In a robot arm, this piece joins the forearm to the reducer that rolls it. Datum: the forearm's rear face, on the roll axis.

- Forearm: 50 mm bore, six M5 threads on a 94 mm circle, and a 4 mm dowel 47 mm off the axis, midway between two of the threads.
- Reducer: its flange, 80 mm across, ends 10 mm behind the datum, with eight M3 screws on a 74 mm circle. It must be centred. Its fast hollow shaft, 28 mm across, stands 4 mm out in front of the flange; don't touch it.
- The fixed elbow housing's face is 21 mm behind the datum and 112 mm across; don't touch it or overhang it.
- A cable sleeve, 17 mm across, passes through the middle from the front; two M3 screws, 27 mm apart, hold its collar.
- The rim needs a 3 mm reference hole for setting the joint's zero, in line with one in the elbow housing: 8 mm behind the datum and, seen from the front, 75° anticlockwise from the dowel.
- Peak loads: 34 N m about the axis, 107 N m bending.
- 20 a year.

Everything here is concentric, so the piece is turned on both sides from 6061-T6 and then drilled.

It is 20 mm thick, which leaves 1 mm to the elbow housing. A recess 80 mm wide and 10 mm deep centres the reducer. The 10 mm of metal in front of it holds the M3 threads.

The M5 heads sink 8 mm into the back, in 9.5 mm counterbores. These must fit between recess and rim: with a diameter of 109 mm, 2.2 mm of wall remain inside them and 2.7 mm outside. The most loaded M5 sees 4 × 107 / (6 × 0.094) = 0.76 kN from bending.

In front, a spigot 3 mm high centres the forearm with 0.04 mm of play. The dowel sets its angle. The middle narrows to 17 mm to seat the sleeve. Behind that seat, a second recess, 32 mm wide and 6 mm deep, keeps 2 mm clear of the reducer's shaft, all round and in front.

CAD program (FreeCAD, mm):

```python
"""Roll flange."""

import math
import FreeCAD as App
import Part
from FreeCAD import Vector

SIZE_17 = {"flange": 80, "circle": 74, "screw": 3, "count": 8, "reach": 22}
REDUCER_FLANGE = 12
PLAY = 0.04  # of a spigot in its pilot bore, off the spigot
HOME_PIN, HOME_DEPTH = 3, 3  # each axis has a pair of reamed holes; a gauge pin or a key with two pins lines them up, and gives its encoder its zero again
ROLL_SEAT = 44
ROLL_HOME, ROLL_HOME_X = 165, 80
ROLL_D, ROLL_BACK, FORE_ROOT, ROOT_CIRCLE, ROOT_BORE = 109, 68, 88, 90, 50
CLEARANCE = {5: 5.5}
POINT, JIG_POINT = (0.5 / math.tan(math.radians(angle / 2)) for angle in (140, 118))  # length of a drill's point for each mm of diameter


def polar(r, angle):
    return r * math.cos(math.radians(angle)), r * math.sin(math.radians(angle))


def ring(count, d, first=0):
    return [polar(d / 2, first + 360 * k / count) for k in range(count)]


def turned(points):
    """Revolves a profile of (radius, z) points about the z axis."""
    corners = [Vector(r, 0, z) for r, z in points]
    face = Part.Face(Part.makePolygon(corners + corners[:1]))
    return face.revolve(Vector(0, 0, 0), Vector(0, 0, 1), 360)


def drilled(at, d, start, end):
    return [Part.makeCylinder(d / 2, end - start, Vector(x, y, start)) for x, y in at]


def reamed(d, depth, jig=False):
    """A blind reamed hole, from the origin down. jig: drilled by hand."""
    r, p = d / 2, (d - 0.2) / 2
    deep = depth + (0.5 if jig else 1)
    tip = deep + 2 * p * (JIG_POINT if jig else POINT)
    return turned([(0, 0), (r, 0), (r, -depth), (p, -depth), (p, -deep), (0, -tip)])


def home_hole(angle, r, level):
    """A mastering hole in a round face about the z axis."""
    x, y = polar(r, angle)
    hole = reamed(HOME_PIN, HOME_DEPTH, jig=True)
    hole.Placement = App.Placement(Vector(x, y, level), App.Rotation(Vector(0, 0, 1), Vector(x, y, 0)))
    return hole


ROLL_FACE = ROLL_SEAT + SIZE_17["reach"] + REDUCER_FLANGE
ROOT_BOLTS, ROOT_DOWEL = ring(6, ROOT_CIRCLE + 4), (0, ROOT_CIRCLE / 2 + 2)
ROLL_SLEEVE_SEAT = 17


def roll_flange_profile():
    """Along the roll axis: z runs forward, and the datum, the forearm's rear face, is at z = 88."""
    r, spigot, well = ROLL_D / 2, (ROOT_BORE - PLAY) / 2, SIZE_17["flange"] / 2
    outside = [(r - 1, ROLL_BACK), (r, ROLL_BACK + 1), (r, FORE_ROOT - 1), (r - 1, FORE_ROOT),
               (spigot, FORE_ROOT), (spigot, FORE_ROOT + 2.5), (spigot - 0.5, FORE_ROOT + 3)]
    bore = [(well + 0.5, ROLL_BACK), (well, ROLL_BACK + 0.5), (well, ROLL_FACE), (16, ROLL_FACE), (16, ROLL_FACE + 6), (ROLL_SLEEVE_SEAT / 2, ROLL_FACE + 6),
            (ROLL_SLEEVE_SEAT / 2, FORE_ROOT + 2.5), (ROLL_SLEEVE_SEAT / 2 + 0.5, FORE_ROOT + 3)]
    return outside, bore


def roll_flange_cuts():
    flange_bolts = ring(SIZE_17["count"], SIZE_17["circle"], 180 / SIZE_17["count"])
    sleeve_screws = ring(2, ROLL_SLEEVE_SEAT + 10, 90)
    dowel = reamed(4, 6).translated(Vector(*ROOT_DOWEL, FORE_ROOT))
    return [*drilled(flange_bolts, SIZE_17["screw"], ROLL_FACE, FORE_ROOT),
            dowel,
            *drilled(sleeve_screws, 3, ROLL_FACE + 6, FORE_ROOT + 3),
            *drilled(ROOT_BOLTS, CLEARANCE[5], ROLL_BACK, FORE_ROOT),
            *drilled(ROOT_BOLTS, 9.5, ROLL_BACK, ROLL_BACK + 8)]


outside, bore = roll_flange_profile()
part = turned(outside + bore[::-1])
for cutter in [*roll_flange_cuts(), home_hole(ROLL_HOME, ROLL_D / 2, ROLL_HOME_X)]:
    part = part.cut(cutter)

result = part
Part.show(result)
```
